- Datum: housing floor z = 0; y = 0 midway between the belt's two runs; x along the belt.
- Job: joins both ends of an open toothed belt and ties them to a table carriage.
- Belt: 3 mm pitch, 15 wide, z = 10.5 to 25.5. Back at y = 12.28, tooth root at 11.08, teeth 1.2 high toward y = 0.
- Closing plate: lies at y = 12.28, with M3 screws at x = ±6, z = 6.5 and 30.
- Carriage: underside z = 36, M4 screws at x = ±13, y = 6.14.
- Home flag: lies on y = 0, M3 screws at x = 3 and 13, z = 20.5.
- Passes over a home switch (14 high, y = −6.5 to 5.5) and an idler foot (7 high, up to y = 6).
- Load: 105 N of belt pull, reversing.
- 600 a year.

With 105 N reversing all day, friction alone is a poor grip on a belt, so the teeth carry the load. Twelve grooves at 3 mm pitch take six teeth of each end, 17.5 N a tooth. They are 1.0 deep for teeth of 1.2, so the plate squeezes the teeth by 0.2 and then seats on solid lands above and below the belt. The squeeze does not depend on how hard the screws are tightened.

The body is milled from 6061-T6, 37 long. The grooves are 2 mm wide with round ends, as a small end mill leaves them.

Below z = 15.5 the piece is cut back to a lip that starts at y = 7. That clears the switch by 1.5 both ways and the idler foot by 1. The lip still reaches down to z = 3, to hold the lower plate screws. Threads are masked for anodising.

The part in CadQuery (millimetres):

```python
"""Y belt clamp."""

import math
import cadquery as cq

SIDES = (-1, 1)

PITCH = {3: 0.5, 4: 0.7, 5: 0.8, 6: 1, 8: 1.25}
BLOCK_15 = (34, 28, 4.3, 61.4, 39.4, 26, 5)
BELT_PITCH = 3
BELT_W = 15
BELT_T = 1.2
TOOTH_H = 1.2
PULLEY_R = 11.08
BELT_Z = 18
CLAMP_HALF = 18.5
CLAMP_FOOT = 3
CLAMP_STEP = (7, 15.5)
TOOTH_SQUEEZE, BELT_EDGES = 0.2, (BELT_Z - BELT_W / 2, BELT_Z + BELT_W / 2)
CLAMP_FACE, CLAMP_SLOT = PULLEY_R + BELT_T, (BELT_EDGES[0] - 0.5, BELT_EDGES[1] + 0.5)
GROOVES, GROOVE_W, GROOVE_FLOOR = [(k + 0.5) * BELT_PITCH for k in range(-6, 6)], 2, PULLEY_R - TOOTH_H + TOOTH_SQUEEZE
CLAMP_PLATE_SEATS = [(side * 2 * BELT_PITCH, z) for z in (6.5, 30) for side in SIDES]
FLAG_SEATS = [(x, 20.5) for x in (3, 13)]
CLAMP_SEATS = [(side * 13, CLAMP_FACE / 2) for side in SIDES]

Y_FLOOR_Z = -31
Y_RAIL_Z = -23
Y_CARRIAGE_Z = Y_RAIL_Z + BLOCK_15[1]
Y_CLAMP_H = Y_CARRIAGE_Z - Y_FLOOR_Z


def tapped(seats, d, depth):
    """A thread below each seat; a blind one ends in its core hole."""
    core, bottom = (d - PITCH[d]) / 2, -depth - 2 * PITCH[d]
    tip = bottom - core * math.tan(math.radians(20))
    thread = (
        cq.Workplane("XZ")
        .polyline([(0, 0), (d / 2, 0), (d / 2, -depth), (core, -depth), (core, bottom), (0, tip)])
        .close()
        .revolve(360, (0, 0), (0, 1))
        .val()
    )
    return seats.eachpoint(lambda place: thread.moved(place), True)


height = Y_CLAMP_H

(wall, step), (low, high) = CLAMP_STEP, CLAMP_SLOT

part = (
    cq.Workplane("YZ")
    .polyline([
        (0, step), (wall, step), (wall, CLAMP_FOOT), (CLAMP_FACE, CLAMP_FOOT), (CLAMP_FACE, low), (PULLEY_R, low),
        (PULLEY_R, high), (CLAMP_FACE, high), (CLAMP_FACE, height), (0, height),
    ])
    .close()
    .extrude(CLAMP_HALF, both=True)
)

grooves = (
    cq.Workplane("XZ", origin=(0, GROOVE_FLOOR, 0))
    .pushPoints([(x, BELT_Z) for x in GROOVES])
    .slot2D(BELT_W + GROOVE_W, GROOVE_W, 90)
    .extrude(GROOVE_FLOOR - CLAMP_FACE)
)
part = part.cut(grooves)

part = part.cut(tapped(cq.Workplane("XY", origin=(0, 0, height)).pushPoints(CLAMP_SEATS), 4, 7.5))
part = part.cut(cq.Workplane("XZ").pushPoints(CLAMP_PLATE_SEATS).circle(3 / 2).extrude(-CLAMP_FACE))
part = part.cut(tapped(cq.Workplane("XZ").pushPoints(FLAG_SEATS), 3, 6))

result = part
```
